This is the face of a gamepad-style remote, held in both hands. Coordinates are in mm, x across, y up the face, z outward from the seam with the rear shell. The rear shell's outline is 122 wide, from y −39.8 to 55.6; its 2.2 mm screws arrive at (±49, −24) and (±7, 48.4), in towers whose seats for this part's bosses are 5 mm wide and reach 1 mm below the seam. A circuit board hangs with its top at z −2.3 and screws at (±10, −8) and (±20, 32). Two sticks pivot at (±36.7, 16.2, 4.2) and tilt 25° each way under domes of 12.3 radius. Eight 5.6 mm keys stand 22.1 from the sticks, from 10° above to 77° below the inward direction in 29° steps; a 13.3 mm key is at (0, 12). All have flanges ending at z 7.9. Two 17 × 4.4 shoulder keys, turned 15.5°, leave the edge at (±38, 44.4), and a 25 × 4.2 trim piece sits in the top edge. Output is 200,000 a year.

A curved, hand-held shell with fourteen openings is an injection moulding at this volume. ABS with a 1.7 mm wall feels solid and takes thread-forming screws.

The face lies at z 10, so its inside at 8.3 leaves the key flanges 0.4 mm of play and keeps the keys captive. The small keys stand in a scoop 0.6 mm deep, which guides the thumb to them.

Round each stick a mound rises to z 13.7, with a rounded-square opening 20.6 mm wide. At rest the stick's dome fills it with a small gap. With the stick tilted into a corner, the dome's rim, which lies 80° from the stick's axis, leaves about 3 mm open at the opposite corner. The middle rises into a spine, which gives room over the board.

The shoulder keys and the trim piece sit in notches that are open at the seam. The rear shell closes them, so the mould needs no slides and the pieces drop in before the shells meet.

Eight bosses of 4.8 mm hang from the inside, four down to the board and four to the rear shell's screws. All of them draw in one direction.

CAD program (build123d, mm):

```python
"""Remote front."""

import math
from functools import cache
from build123d import *

LEAST_DRAFT = 0.6
PAD_WALL = 1.7
FACE_Z = 10
PAD_PLAN = [((0, -20.5), (0, -16)), ((10, -20.5), (10, -16)), ((19, -20.5), (18, -15.8)), ((24.5, -21.8), (25, -15)), ((31.5, -27.8), (33, -14.5)), ((39.5, -34.6), (40, -17)),
            ((46, -38.9), (44.5, -20.5)), ((51.5, -39.8), (47.5, -23)), ((56.3, -36.7), (50, -22.5)), ((59.6, -29.5), (52, -19)), ((61, -17.5), (53.5, -11)), ((60.5, -1.5), (54.5, 0)),
            ((58, 14.5), (53.8, 14)), ((54.3, 28), (50.8, 27)), ((51.6, 36.6), (48.4, 35.6)), ((49.8, 40.3), (47.8, 38.9)), ((46.5, 42), (45.3, 40.3)), ((38, 44.4), (37, 42.4)),
            ((28.5, 47), (27.5, 44)), ((24, 46.7), (23.5, 44)), ((19, 46), (19, 43.6)), ((10, 46), (10, 43.6)), ((0, 46), (0, 43.6))]
SPINE = [[(14.3, 55.6, 0), (20.3, 46, 0), (11.5, 24, 0)], [(14.1, 55.2, 5.5), (19.7, 46, 5.5), (10.2, 24, 9.5)], [(13.7, 54.5, 13), (11.9, 46, 12.4), (7.4, 24, 10.9)]]
VALLEY = [(11.2, 25.5, 10.1), (21.2, 51, 4.8), (29, 51, 10.1)]  # facet beside the spine: tip, floor, crest
GRIP_FACET = [(37.3, -13.6, 10.1), (58, -31, 10.1), (0, -16, 10.1), (32, -36, 2.5)]  # apex, end of the crease, middle, floor
SHIELD_PLAN, SHIELD_Z = ((0, -10.4), (4, -9), (6, -5), (7.4, 1.5), (9.4, 11), (9.4, 19), (7.4, 25), (4, 27), (0, 27.3)), 10.8
STICK_X = 36.7
STICK_Y = 16.2
BEZEL_R, BEZEL_TOP, DISH_R, GATE, GATE_R = 17.2, 13.7, 20, 20.6, 6.5
KEY_D = 5.6
KEY_ORBIT = 22.1
KEY_ANGLES = (170, 199, 228, 257)
KEY_BED, KEY_BED_DEPTH, KEY_BED_BANK, KEY_BED_ARC = 10.4, 0.6, 1.2, (163, 101)  # a scoop with sloping banks; its first angle and its span
POWER_D = 13.3
POWER_Y = 12
KEY_PLAY = 0.25
SHOULDER_AT = (38, 44.4)
SHOULDER_ANGLE = 15.5
SHOULDER_SIZE = (17, 4.4)
INSERT_SIZE = (25, 4.2)
PAD_BOARD_TOP = -2.3
PAD_BOARD_SCREWS = [(x * side, y) for x, y in ((10, -8), (20, 32)) for side in (-1, 1)]
PAD_SCREWS = [(x * side, y) for x, y in ((49, -24), (7, 48.4)) for side in (-1, 1)]
BIG_PILOT = 1.75
BIG_BOSS = 4.8
TACT_HEIGHT = 9


def slope(degrees):
    return math.tan(math.radians(degrees))


def polar(radius, degrees):
    return radius * math.cos(math.radians(degrees)), radius * math.sin(math.radians(degrees))


def both_sides(half):
    return [*half, *((-p[0], *p[1:]) for p in half[::-1] if p[0])]


def block(x0, x1, y0, y1, z0, z1):
    return Solid.make_box(abs(x1 - x0), abs(y1 - y0), abs(z1 - z0), Plane((min(x0, x1), min(y0, y1), min(z0, z1))))


def ring_of(points):
    return Wire.make_polygon([Vector(*p) for p in points])


def rib(x0, x1, y0, y1, root, tip, draft=LEAST_DRAFT):
    """A block that narrows from its root to its tip."""
    (x0, x1), (y0, y1), lean = sorted((x0, x1)), sorted((y0, y1)), abs(tip - root) * slope(draft)
    return Solid.make_loft([ring_of([(x0 + d, y0 + d, z), (x1 - d, y0 + d, z), (x1 - d, y1 - d, z), (x0 + d, y1 - d, z)]) for d, z in ((0, root), (lean, tip))], True)


def peg(d, root, tip, at=(0, 0), draft=LEAST_DRAFT):
    """A round boss or core pin, d across at its root."""
    plane, length = Plane((*at, root), z_dir=(0, 0, math.copysign(1, tip - root))), abs(tip - root)
    return Solid.make_cone(d / 2, d / 2 - length * slope(draft), length, plane) if draft else Solid.make_cylinder(d / 2, length, plane)


def turned(profile, angle=360):
    """A solid of revolution about Z from its corners (radius, height)."""
    return Solid.revolve(Face(ring_of([(r, 0, z) for r, z in profile])), angle, Axis.Z)


def loop(points, span=6):
    """A smooth closed curve through the points, in edges of span points each."""
    steps = list(range(len(points) + 1))
    whole = Edge.make_spline([Vector(*p) for p in points], periodic=True, parameters=steps).geom_adaptor()
    spots, ways = [Vector(whole.Value(s)) for s in steps], [Vector(whole.DN(s, 1)) for s in steps]
    return Wire([Edge.make_spline(spots[k : k + span + 1], [ways[k], ways[k + span]], parameters=steps[k : k + span + 1], scale=False) for k in range(0, len(points), span)])


@cache
def plan_points(half, inset=0, count=48):
    """Evenly spaced points on a smooth outline, symmetric about Y, moved inward by inset."""
    curve = Edge.make_spline([Vector(x, y) for x, y in both_sides(half)], periodic=True)
    spots = [(curve.position_at(k / count), curve.tangent_at(k / count)) for k in range(count)]
    return [(p.X - inset * t.Y, p.Y + inset * t.X) for p, t in spots]


STICKS = [(side * STICK_X, STICK_Y) for side in (-1, 1)]
KEYS = [(side * (STICK_X + x), STICK_Y + y) for side in (-1, 1) for x, y in (polar(KEY_ORBIT, angle) for angle in KEY_ANGLES)]
SHOULDERS = [Pos(side * SHOULDER_AT[0], SHOULDER_AT[1]) * Rot(0, 0, -side * SHOULDER_ANGLE) for side in (-1, 1)]
KEY_Z = PAD_BOARD_TOP + TACT_HEIGHT


@cache
def pillow(height, wall=0):
    """Half of the remote's body on one side of the seam, or the room inside it."""
    edge, flat = ([Vector(*p) for p in both_sides([pair[k] for pair in PAD_PLAN])] for k in (0, 1))
    steps = [0]
    for a, b in zip(edge, [*edge[1:], edge[0]]):
        steps.append(steps[-1] + (b - a).length)
    pace = lambda points: [Vector(curve.DN(s, 1)) for curve in [Edge.make_spline(points, periodic=True, parameters=steps).geom_adaptor()] for s in steps]
    inward, way, rings = [Vector(0, 0, 1).cross(v.normalized()) for v in pace(edge)], math.copysign(1, height), []
    for blend, rise, inset in ((0, 0, 1), (0.04, 0.55, 1), (0.45, 1, 0.7), (1, 1, 0.25)):  # the edge's curve, from the seam to the face
        z = (height - way * wall) * rise - way * 0.05 * (wall > 0 and not rise)
        points = [e + (f - e) * blend + n * wall * inset + Vector(0, 0, z) for e, f, n in zip(edge, flat, inward)]
        ways = pace(points)
        spans = zip(points, [*points[1:], points[0]], ways, ways[1:], steps, steps[1:])
        rings.append([[a, a + u * (t - s) / 3, b - v * (t - s) / 3, b] for a, b, u, v, s, t in spans])
    sides = [Face.make_bezier_surface(list(net)) for net in zip(*rings)]
    return Solid(Shell([*sides, *(Face(Wire([Edge.make_bezier(*span) for span in rings[k]])) for k in (0, -1))])).fix()


def spine(wall=0):
    rings = [[(x - 1.15 * wall, y - wall * (k == 0), z - wall) for k, (x, y, z) in enumerate(level)] for level in SPINE]
    (_, y0, z0), _, (_, y1, z1) = SPINE[-1]
    rings[-1] = [(x, y, z1 + (y - y1) * (z0 - z1) / (y0 - y1) - wall) for x, y, _ in rings[-1]]
    return Solid.make_loft([ring_of(both_sides(ring)) for ring in rings], True)


def valleys(wall=0):
    """The facets cut beside the spine and inside the grips."""
    tip, floor, crest = (Vector(x, y, z - 1.15 * wall) for x, y, z in VALLEY)
    inner = Vector(4, floor.Y, floor.Z)
    start = [tip + Vector(x, 0, z) for x, z in ((-8, 0), (0, 0), (1, 0.6), (1, 4), (-8, 4))]
    right = Solid.make_loft([ring_of(start), ring_of([inner, floor, crest + (crest - floor) * 0.4, crest + (crest - floor) * 0.4 + Vector(0, 0, 3), inner + Vector(0, 0, 10)])], True)
    apex, crease, middle, low = (Vector(x, y, z - 1.1 * wall) for x, y, z in GRIP_FACET)
    facet = block(0, 70, -60, 0, 0, BEZEL_TOP)
    for a, b in ((low, crease), (middle, low)):
        facet = facet.split(Plane(apex, z_dir=(a - apex).cross(b - apex)))
    return [right, right.mirror(Plane.YZ), facet.fuse(facet.mirror(Plane.YZ))]


def bezel(wall=0):
    with BuildPart() as mound:
        with BuildSketch(Plane.XZ):
            with BuildLine():
                foot, crest = (BEZEL_R - wall, FACE_Z - KEY_BED_DEPTH - 0.2 - wall), (GATE / 2 + 1 - wall / 3, BEZEL_TOP - wall)
                Polyline(crest, (0, crest[1]), (0, foot[1]), foot)
                TangentArc(crest, foot, tangent=(1, -0.12))
            make_face()
        revolve(axis=Axis.Z)
    return mound.part


def key_bed():
    """The curved scoop in which the right stick's four keys stand."""
    with BuildPart() as scoop:
        for z, width in ((FACE_Z - KEY_BED_DEPTH, KEY_BED), (FACE_Z + KEY_BED_DEPTH, KEY_BED + 4 * KEY_BED_BANK)):
            with BuildSketch(Plane.XY.offset(z)):
                with BuildLine(mode=Mode.PRIVATE):
                    orbit = CenterArc(STICKS[1], KEY_ORBIT, *KEY_BED_ARC)
                SlotArc(orbit, width)
        loft(ruled=True)
    return scoop.part


def gate():
    with BuildPart() as opening:
        for z, more in ((FACE_Z - 1, 0), (BEZEL_TOP + 1, 0.2)):
            with BuildSketch(Plane.XY.offset(z)):
                RectangleRounded(GATE + more, GATE + more, GATE_R)
        loft(ruled=True)
    return opening.part


def top_windows():
    """Notches in the front shell's rim for the shoulder keys and the top insert."""
    length, height = (size + 2 * KEY_PLAY for size in SHOULDER_SIZE)
    keys = [rib(-length / 2, length / 2, -3.5, 2, -1, height).moved(place) for place in SHOULDERS]
    return [*keys, rib(-INSERT_SIZE[0] / 2 - 0.1, INSERT_SIZE[0] / 2 + 0.1, SPINE[0][0][1] - 3, SPINE[0][0][1] + 2, -1, INSERT_SIZE[1] + 0.1)]


def key_holes():
    return [peg(d + 2 * KEY_PLAY + 0.1, BEZEL_TOP, KEY_Z, at) for d, at in (*((KEY_D, at) for at in KEYS), (POWER_D, (0, POWER_Y)))]


def front_room(wall=PAD_WALL):
    return pillow(FACE_Z, wall).cut(*valleys(wall)).fuse(spine(wall), *(Pos(*at) * bezel(wall) for at in STICKS))


bed = FACE_Z - KEY_BED_DEPTH
with BuildPart() as front:
    add(pillow(FACE_Z))
    add(valleys(), mode=Mode.SUBTRACT)
    add([key_bed(), key_bed().mirror(Plane.YZ)], mode=Mode.SUBTRACT)
    with Locations(*STICKS):  # shallow dish round each bezel
        add(turned([(0, bed + 0.1), (BEZEL_R, bed + 0.1), (DISH_R + 1, FACE_Z + 0.2), (0, FACE_Z + 0.2)]), mode=Mode.SUBTRACT)
        add(bezel())
    add(spine())
    add(Solid.make_loft([loop([(x, y, z) for x, y in plan_points(SHIELD_PLAN, inset, 24)]) for z, inset in ((bed - 0.2, -0.8), (SHIELD_Z, 0.3))], True))
    add(front_room(), mode=Mode.SUBTRACT)
    with Locations(*STICKS):
        add(gate(), mode=Mode.SUBTRACT)
    add([*key_holes(), *top_windows()], mode=Mode.SUBTRACT)
    # bosses for the board and the rear shell
    for places, tip in ((PAD_BOARD_SCREWS, PAD_BOARD_TOP), (PAD_SCREWS, -1)):
        for x, y in places:
            root = SPINE[2][1][2] - 1 if y > SPINE[0][1][1] else FACE_Z - 1.3
            add(peg(BIG_BOSS + 0.15, root, tip, (x, y)))
            add(peg(BIG_PILOT + 0.05, tip, root - 0.8, (x, y)), mode=Mode.SUBTRACT)

result = front.part
```
